Fixed pivot for a tube that carries two swinging arms at the side of a marking robot. Measure in mm outward from the face of the head's plates.

- Plates: two, 9.5 thick together, with a 10.2 hole and room behind for an M10 nut.
- The tube runs from 2.6 to 160.6 and turns on plastic bushes of 12 bore, whose 1 mm flanges stand out at both ends. It must turn freely but not wander.
- At the outer end an M6 screw and an 18 mm washer keep the tube on.
- Worst load: 390 N backward at the tube's outer end, when it catches a post.
- The tube swings 65 degrees, many times a day, in paint and water.
- Nothing supports the outer end. 100 a year.

The pin is a cantilever. 390 N at 160 mm makes 62 N m, and on an 11.94 mm section that is 373 MPa. Annealed 303 or 304 would stay bent. I take 420 stainless, hardened to 34 HRC, which has roughly 1,050 MPa of tensile strength and gives the bushes a hard surface.

At the root, a 19 mm collar seats on the plate and an M10 stud draws it tight. The moment then becomes about 6.6 kN of pull in the stud, instead of bending in its thread.

The collar is 1.5 mm thick and leaves the inner bush 0.1 mm. The pin ends at 161.8, so the washer stops on the pin and leaves 0.2 mm at the outer bush: the screw can be fully tightened without pinching the tube. The pin is turned between collet and centre, hardened, then ground over its running length.

The model, in CadQuery:

```python
"""Cross pin."""

import cadquery as cq

PIN_D, PIN_COLLAR, PIN_COLLAR_T, PIN_STUD = 12, 19, 1.5, 23
TUBE_L = 158

PIN_L = PIN_COLLAR_T + TUBE_L + 2.3
PITCH = {3: 0.5, 4: 0.7, 5: 0.8, 6: 1, 8: 1.25, 10: 1.5, 12: 1.75, 16: 2}


def spun(*corners):
    """A body of revolution about Z from corners (radius, z)."""
    return cq.Workplane("XZ").polyline(corners).close().revolve(360, (0, 0), (0, 1))


def tapped(d, depth):
    """A blind tapped hole from z = 0 up, with its drilling."""
    pitch = PITCH[d]
    core, drilled = (d - pitch) / 2, depth + 3 * pitch
    return spun((0, 0), (d / 2, 0), (d / 2, depth), (core, depth), (core, drilled), (0, drilled + 0.6 * core))


r = PIN_D / 2 - 0.03
pin = spun(
    (0, -PIN_STUD),
    (4, -PIN_STUD),
    (5, 1 - PIN_STUD),
    (5, 0),
    (PIN_COLLAR / 2, 0),
    (PIN_COLLAR / 2, PIN_COLLAR_T),
    (r, PIN_COLLAR_T),
    (r, PIN_L - 0.5),
    (r - 0.5, PIN_L),
    (0, PIN_L),
)

result = pin.cut(tapped(6, 14).rotate((0, 0, 0), (1, 0, 0), 180).translate((0, 0, PIN_L)))
```
